All battery current in our rescue drone passes one set of bars and fuses. Design the base that carries them and comes out whole through the hatch, a 164 mm round opening.

Datum: hatch centre, x toward the bow, z = 0 on the bay floor. In place, the base lies on the floor between x = 73 and 210, up to 65 mm either side. An M3 thread in the floor at x = 78 can be reached from the hatch. A fixed bridge at x = 201 to 205 has an opening 24.4 wide and 3.2 high.

Brass posts with knurled press-in shanks stand at (x, y):
- 4.2 mm shank: (190, 32), (190, -54), (112, -32), (112, 15), (175, -56), (119, 56)
- 6.8 mm: x = 160, y = 21 to -44 in steps of 13
- 8.5 mm: (134, 43), (104, 43)

They carry 145 A steadily at up to 50 V, and terminals run hot under bolt clamping. The load weighs about 0.3 kg. One per craft, 100 a year.

The bolts clamp against the brass posts, not through the base. But in a thermoplastic the press fits round the hot shanks would creep, until the posts worked loose and turned with their bolts. I choose phenolic laminate, which insulates and doesn't soften, cut from 3 mm sheet and drilled.

The plate runs from x = 73 to 200 and is 124 mm wide. A tongue 24 mm wide and 9 mm long goes on under the bridge. The far end can't be reached with a screwdriver, so the tongue holds it down, and a single M3 screw at x = 78 holds the near end.

The hatch sets the corners. A 127 x 124 mm rectangle has a diagonal of 177 mm, too much for a 164 mm opening, so the outline is trimmed to a 160 mm circle. That leaves 2 mm all round when the loaded base is lifted out flat.

Fourteen holes take the posts, each the size of its shank, so the knurls bite. A 24 x 70 mm window is cut where nothing stands.

The model, in build123d:

```python
"""Power sled."""

import math
from build123d import *

SIDES = (1, -1)  # port, starboard
WALL = 1.7  # mean thickness of the hull's skin, under the bay floor
GLUE = 0.1
BOTTOM = 222
BILGE = BOTTOM + WALL
OPENING_R = 82
BAY_Z = BILGE + GLUE
BAY_T = 3
SPACER_H = 5
POST = {3: (5.6, 4.2), 5: (9, 6.8), 6: (12, 8.5)}  # body and shank of press-in spacers, by thread
POWER_SLED, PILOT_SLED, SIDE_SLED = (73, 200, 124), (73, 156, 84), (63, 150, 108)  # from, to and width, outward from the hatch's middle
SLED_T = 3
SLED_EAR = 5
SLED_TONGUE = (9, 24)
SLED_Z = BAY_Z + BAY_T
SPACER_TOP = SLED_Z + SLED_T + SPACER_H
BOARD_Y = -111
BOARD_PITCH = (96, 64)
PLUS_X = 190
MINUS_X = 112
MAIN_Y = 43
BUS_T = 5
BUS_PITCH = 13
BUS_FIXING = 11
PLUS_WAYS = 6
MINUS_WAYS = 3
FUSE_PITCH = 30
CUTOUT_PITCH = 56
RADIO_PITCH = 56
PILOT_X = -120
DAMPER_PITCH = (54, 70)
CLEAR = {2: 2.4, 2.5: 2.9, 3: 3.4, 4: 4.5, 5: 5.5, 6: 6.6}


def polar(r, angle):
    return r * math.cos(math.radians(angle)), r * math.sin(math.radians(angle))


def level(z):
    return Plane.XY.offset(z)


def up(z):
    return Pos(0, 0, z)


def ring(r, count, start=0):
    return [Pos(*polar(r, start + 360 * k / count)) for k in range(count)]


def corners(dx, dy):
    return [Pos(i * dx / 2, j * dy / 2) for i in SIDES for j in SIDES]


def each(frames, places):
    return [frame * place for frame in frames for place in places]


def bus_ways(count):
    """A bus bar's branch terminals. Its main terminal is at the origin."""
    return [Pos(0, -2 * BUS_FIXING - k * BUS_PITCH) for k in range(count)]


def bus_fixings(count):
    return [Pos(0, -BUS_FIXING), bus_ways(count)[-1] * Pos(0, 1 - BUS_FIXING)]


QUARTER = Rot(0, 0, 90)
HALF_TURNS = [Rot(0, 0, 0), Rot(0, 0, 180)]
SLEDS, SLED_SIZES = [up(SLED_Z) * Rot(0, 0, 90 * k) for k in range(4)], (POWER_SLED, SIDE_SLED, PILOT_SLED, SIDE_SLED)
PLUS_BUS, MINUS_BUS = Pos(PLUS_X, MAIN_Y, SPACER_TOP), Pos(MINUS_X, -MAIN_Y, SPACER_TOP) * HALF_TURNS[1]
FUSES = each([PLUS_BUS * up(BUS_T)], bus_ways(PLUS_WAYS))
POSTS, CUTOUT = each(FUSES, [Pos(-FUSE_PITCH, 0)]), PLUS_BUS * up(BUS_T)
MAIN_POSTS = [CUTOUT * Pos(-CUTOUT_PITCH - x, 0) for x in (0, FUSE_PITCH)]
COVER_SPOTS = [Pos(PLUS_X - FUSE_PITCH / 2, -56), Pos(PLUS_X - CUTOUT_PITCH - FUSE_PITCH / 2, 56)]
BOARD_SPOTS = each([Pos(0, BOARD_Y, SPACER_TOP)], corners(*BOARD_PITCH))
DAMPERS = each([Pos(PILOT_X, 0, SPACER_TOP)], corners(*DAMPER_PITCH))
RADIO, RADIO_SPOTS = Pos(0, -BOARD_Y, SPACER_TOP) * QUARTER, ring(RADIO_PITCH / 2, 2, 90)
BUS_SPOTS = each([PLUS_BUS], bus_fixings(PLUS_WAYS)) + each([MINUS_BUS], bus_fixings(MINUS_WAYS))


def oblong(x0, x1, y0, y1, r):
    with BuildSketch(mode=Mode.PRIVATE) as outline:
        with Locations(((x0 + x1) / 2, (y0 + y1) / 2)):
            RectangleRounded(abs(x1 - x0), abs(y1 - y0), r)
    return outline.sketch


def disc(r, x=0, y=0):
    with BuildSketch(mode=Mode.PRIVATE) as outline:
        with Locations((x, y)):
            Circle(r)
    return outline.sketch


def pegs(d, z0, z1, places=(Location(),)):
    """Round bosses, or the room of round holes, from z0 to z1 at each place."""
    return [place * Solid.make_cylinder(d / 2, z1 - z0, level(z0)) for place in places]


def sled_holes(k):
    """The holes for the k-th sled's spacers and posts, as (places, diameter). The side sleds are alike."""
    on = lambda n, places: [Pos(*tuple((SLEDS[n].inverse() * place).position)[:2]) for place in places]
    return [[(on(0, BUS_SPOTS + COVER_SPOTS), POST[3][1]), (on(0, POSTS), POST[5][1]), (on(0, MAIN_POSTS), POST[6][1])],
            [(on(1, each([RADIO], RADIO_SPOTS)) + on(3, BOARD_SPOTS), POST[3][1])], [(on(2, DAMPERS), POST[3][1])]][k]


k = 0
window = (124, 148, -46, 24)

(start, end, width), (length, tongue_w) = SLED_SIZES[k], SLED_TONGUE
with BuildPart() as plate:
    with BuildSketch():
        add([oblong(start, end, -width / 2, width / 2, 4), oblong(start, end + length, -tongue_w / 2, tongue_w / 2, 4)])
        add(disc(OPENING_R - 2, (start + end + length) / 2), mode=Mode.INTERSECT)
        add([disc(CLEAR[3] / 2, start + SLED_EAR), oblong(*window, 6)], mode=Mode.SUBTRACT)
    extrude(amount=SLED_T)
    add([hole for places, d in sled_holes(k) for hole in pegs(d, 0, SLED_T, places)], mode=Mode.SUBTRACT)

result = plate.part
```
